A pivot for the crossed arms of a folding conveyor; 48 a unit, 240,000 a year.

- It joins two 2.5 mm arms with 8 mm holes and a 1 mm washer between them. Both arms must turn freely, with about 0.1 mm of play at each face and in the holes.
- An M6 washer, 1.6 mm thick with a 6.4 mm bore, retains the arms on the inner side.
- At many pivots an M5 bolt or rod runs through the middle and is tightened to 3 N m against both ends. This must not pinch the arms.
- Arm load: up to 850 N across the pivot.
- Nothing may need adjusting at assembly. Indoor use.

Tightening must go through the pivot and not the arms, so this is a shoulder rivet. The shoulder is 6.4 mm long: two arms, the washer and four gaps of 0.1 mm. At 7.9 mm diameter it has 0.1 mm of play in the holes. A 12 × 3 mm head holds one side. On the other a 6.3 mm neck passes through the M6 washer and its end is rolled over to 8.4 mm, seating the washer on the shoulder.

The 5.3 mm bore clears M5 and leaves 27 mm² of shoulder section. The 850 N load shears it at 32 MPa. The bolt's pull, 3 N m/(0.2 × 5 mm) = 3,000 N, presses it at 111 MPa, and at up to 179 MPa where the washer sits on its 16.8 mm² rim.

At 240,000 a year, cold heading and piercing beats turning. C10C is soft enough to head and to roll over. It is zinc-plated, and in the linkages painted with the arms.

The model, in FreeCAD:

```python
"""Hollow rivet. A shoulder rivet as set, with the head's underside on z = 0; the bore passes an M5 bolt."""

import FreeCAD as App
import Part
from FreeCAD import Vector

LINK_T = 2.5
RIVET_D = 7.9
RIVET_BORE, RIVET_HEAD, RIVET_HEAD_T, RIVET_R = 5.3, 12, 3, 0.4
RIVET_NECK, RIVET_TAIL, RIVET_TAIL_T, RIVET_MOUTH = 6.3, 8.4, 0.4, 0.6  # rolled over a washer that sits on the shoulder
FACE_PLAY = 0.1  # at each face of a link on its rivet
SHIM_T = 1
WASHER_T = 1.6
BACK = SHIM_T / 2 + FACE_PLAY  # from a linkage's middle to the back of a link
RIVET_GRIP = 2 * (BACK + LINK_T + FACE_PLAY)  # from the head to the shoulder

neck_z = -RIVET_GRIP - WASHER_T
tail_z = neck_z - RIVET_TAIL_T

head = Part.makeCylinder(RIVET_HEAD / 2, RIVET_HEAD_T)
rim = [e for e in head.Edges if abs(e.CenterOfMass.z - RIVET_HEAD_T) < 1e-6]
head = head.makeFillet(RIVET_R, rim)

shank = Part.makeCylinder(RIVET_D / 2, RIVET_GRIP, Vector(0, 0, -RIVET_GRIP))
neck = Part.makeCylinder(RIVET_NECK / 2, WASHER_T, Vector(0, 0, neck_z))
tail = Part.makeCylinder(RIVET_TAIL / 2, RIVET_TAIL_T, Vector(0, 0, tail_z))
bore = Part.makeCylinder(RIVET_BORE / 2, RIVET_HEAD_T - tail_z + 2, Vector(0, 0, tail_z - 1))
rivet = head.fuse(shank).fuse(neck).fuse(tail).cut(bore)

end_edges = [e for e in rivet.Edges if abs(e.CenterOfMass.z - tail_z) < 1e-6]
mouth = min(end_edges, key=lambda e: e.Length)
rivet = rivet.makeFillet(RIVET_MOUTH, [mouth])

result = rivet
Part.show(result)
```
